Between the copper and the steel of a 200 V servo motor's stator we need a lining for each slot. There are twelve to a motor, 72,000 a year.

The stack is 91 mm long. Its teeth are 7.4 mm wide with parallel flanks, and stand 30° apart. The slot runs from 24.5 to 35.3 mm radius, measured along a tooth's middle. It has 0.5 mm corners, a bottom rounded to 12 mm, and lips beside a 2.6 mm mouth. A separate wedge closes the mouth after winding and laps the lining there.

Enamelled wire of 1.0 mm is wound straight onto the lining by a needle 2.2 mm wide. On bare steel the coils would leave the needle a lane of 3.2 mm. From wire to steel we want a surface path of about 2.5 mm at the stack's ends. Everything is varnished at the end.

The lining takes its outline from the slot; what is left to choose is the film, its thickness and its length.

Polyester film is cut flat by laser and creased hot over a form of the slot, so it springs into place and stays there while the needle works. It is one piece that covers both lips, both flanks and the bottom, and is open only at the mouth, where the wedge laps it.

Thickness costs winding room: each 0.1 mm of film takes about 0.25 mm from the needle's lane. At 0.2 mm the lane is still 2.7 mm, which gives the 2.2 mm needle 0.25 mm on each side.

The liner is 96 mm long and stands 2.5 mm out of each end of the 91 mm stack. That makes the surface path from wire to steel.

The model, in OpenSCAD:

```openscad
// Slot liner.

$fn = 192;

SLOTS = 12;
LAMINATIONS = 182;
LAMINATION_T = 0.5;
TOOTH_W = 7.4;
TIP_X = 24.5;
YOKE_X = 35.3;
SLOT_MOUTH = 2.6;
SLOT_CORNER_R = 0.5;
SLOT_BOTTOM_R = 12;
LINER_T = 0.2;
LINER_CUFF = 2.5;
STACK_L = LAMINATIONS * LAMINATION_T;
SLOT_ANGLE = 360 / SLOTS;
SLOT_RADII = [SLOT_CORNER_R, SLOT_CORNER_R, SLOT_BOTTOM_R, SLOT_CORNER_R, SLOT_CORNER_R];

function reversed(list) = [for (i = [len(list) - 1 : -1 : 0]) list[i]];
function turned(p, a) = [p.x * cos(a) - p.y * sin(a), p.x * sin(a) + p.y * cos(a)];
function unit(v) = v / norm(v);

// One slot about +x, from one tooth's tip round to the next one's, inset from the steel.
function slot_corners(inset = 0) =
    let (
        half = SLOT_ANGLE / 2,
        tip_end = TIP_X * tan(half) - SLOT_MOUTH / 2 / cos(half),
        yoke = YOKE_X - inset,
        flank = TOOTH_W / 2 + inset,
        along_tooth = [[TIP_X + inset, tip_end], [TIP_X + inset, flank], [yoke, flank]],
        side = [for (p = along_tooth) turned(p, -half)]
    )
    concat(side, [[yoke / cos(half), 0]], [for (p = reversed(side)) [p.x, -p.y]]);

// Arc of radius r that rounds corner b on the way from a to c.
function corner_arc(a, b, c, r) =
    let (
        u = unit(a - b),
        v = unit(c - b),
        opening = acos(u * v),
        centre = b + unit(u + v) * r / sin(opening / 2),
        from = b + u * r / tan(opening / 2) - centre,
        start = atan2(from.y, from.x),
        sweep = (u.x * v.y - u.y * v.x < 0 ? 1 : -1) * (180 - opening),
        steps = ceil($fn * abs(sweep) / 360)
    )
    [for (i = [0 : steps]) centre + r * [cos(start + sweep * i / steps), sin(start + sweep * i / steps)]];

// Open path with every corner between its ends rounded.
function fillet_polyline(points, radii) =
    let (last = len(points) - 1)
    concat(
        [points[0]],
        [for (i = [1 : last - 1])
            each corner_arc(points[i - 1], points[i], points[i + 1], radii[i - 1])],
        [points[last]]
    );

outside = slot_corners();
inside = slot_corners(LINER_T);
radii = SLOT_RADII;
t = LINER_T;

module film() {
    outer = fillet_polyline(outside, radii);
    inner = fillet_polyline(inside, [for (r = radii) r - t]);
    linear_extrude(height = STACK_L + 2 * LINER_CUFF)
        polygon(concat(outer, reversed(inner)));
}

film();
```
